Cutting blade for a radio-controlled slope mower that works among hidden stones.

- Sweep: 550 mm across the corners, inside a deck wall of 564 mm.
- It turns clockwise, seen from above, at 3,000 rpm, with up to 14 N m.
- It is clamped under an 82 mm hub flange, and centred by a 40 mm spigot from below. Two M6 shear bolts, 68 mm apart on its long axis, key it to the hub.
- It should lift the grass before cutting and keep clippings moving under the deck.
- A belt guard lies 56 mm above the blade's underside.
- Dealers sharpen it; 300 a year, plus spares.

Stones and sand blunt mild steel quickly, so I use 4.8 mm wear plate of 450 HB. It comes hard, which means no heat treatment after the laser and the fold.

The bar is 60 mm wide and 547 long, so its corners sweep 550. The outer 123 mm of each leading edge is ground at 30 degrees from above, which puts the cutting edge at the underside. Behind it a wing folds up 25 degrees to draw air. Hard plate cracks in a tight fold, so the inside radius is 15 mm. The wings end 266 mm from the centre, which keeps their rear corners inside the sweep. They rise 17 mm and leave 39 under the guard.

At 3,000 rpm each half pulls with about 10.5 kN. The weakest section, beside the 40.2 mm centre hole, is 19.8 x 4.8 mm, so the stress is about 111 MPa. The 6.6 mm bolt holes leave the centring to the spigot.

CAD program (FreeCAD, mm):

```python
"""Blade."""

import FreeCAD as App
import Part
from FreeCAD import Vector
from math import cos, radians, sin, sqrt, tan

PLATE = 4.76
CLEAR = {3: 3.4, 4: 4.5, 5: 5.5, 6: 6.6, 8: 9, 10: 11, 12: 13.5}  # clearance holes
BLADE_SWEEP = 550
BLADE_W = 60
BLADE_EDGE_FROM, BLADE_BEVEL, WING_XS, WING_W, WING_ANGLE, WING_R = 150, 30, (170, 266), 30, 25, 15
BLADE_SPIGOT_D = 40
SHEAR_BOLT, SHEAR_BOLT_PITCH = (6, 16), 68  # two of class 4.8 key the clamped blade to its hub, and shear at about 450 N m


def toward(at, length, angle):
    return at[0] + length * cos(radians(angle)), at[1] + length * sin(radians(angle))


def strip(knee, length, angle, t, r, x):
    """Section of a folded sheet: its lower face follows the line, the metal lies above it."""
    centre = (knee[0] - (r + t) * tan(radians(angle / 2)), r + t)
    tip = toward(knee, length, angle)

    def bend(radius):
        return [Vector(x, *toward(centre, radius, a - 90)) for a in (0, angle / 2, angle)]

    outside, inside = bend(r + t), bend(r)
    low, high = Vector(x, 0, 0), Vector(x, 0, t)
    tip_low, tip_high = Vector(x, *tip), Vector(x, *toward(tip, t, angle + 90))
    edges = [
        Part.LineSegment(low, outside[0]).toShape(),
        Part.Arc(*outside).toShape(),
        Part.LineSegment(outside[2], tip_low).toShape(),
        Part.LineSegment(tip_low, tip_high).toShape(),
        Part.LineSegment(tip_high, inside[2]).toShape(),
        Part.Arc(*inside[::-1]).toShape(),
        Part.LineSegment(inside[0], high).toShape(),
        Part.LineSegment(high, low).toShape(),
    ]
    return Part.Face(Part.Wire(edges))


BLADE_TIP = round(sqrt(BLADE_SWEEP ** 2 - BLADE_W ** 2) / 2, 1)


def blade_blank():
    """Cut and bent, before its edges are ground. It turns clockwise, seen from above."""
    knee = (BLADE_W / 2 + 5, 0)
    blade = Part.makeBox(2 * BLADE_TIP, BLADE_W, PLATE, Vector(-BLADE_TIP, -BLADE_W / 2, 0))
    wing = strip(knee, WING_W, WING_ANGLE, PLATE, WING_R, WING_XS[0]).extrude(Vector(WING_XS[1] - WING_XS[0], 0, 0))
    blade = blade.multiFuse([wing, wing.rotated(Vector(0, 0, 0), Vector(0, 0, 1), 180)]).removeSplitter()
    blade = blade.cut(Part.makeCylinder(BLADE_SPIGOT_D / 2 + 0.1, PLATE + 2, Vector(0, 0, -1)))
    for x in (-SHEAR_BOLT_PITCH / 2, SHEAR_BOLT_PITCH / 2):
        blade = blade.cut(Part.makeCylinder(CLEAR[SHEAR_BOLT[0]] / 2, PLATE + 2, Vector(x, 0, -1)))
    return blade


blade = blade_blank()
corners = [(-BLADE_W / 2, 0), (PLATE / tan(radians(BLADE_BEVEL)) - BLADE_W / 2, PLATE), (-BLADE_W / 2, PLATE)]
section = Part.makePolygon([Vector(BLADE_EDGE_FROM, y, z) for y, z in corners + corners[:1]])
bevel = Part.Face(section).extrude(Vector(BLADE_TIP - BLADE_EDGE_FROM, 0, 0))
blade = blade.cut(bevel)
blade = blade.cut(bevel.rotated(Vector(0, 0, 0), Vector(0, 0, 1), 180))

result = blade.removeSplitter()
Part.show(result)
```
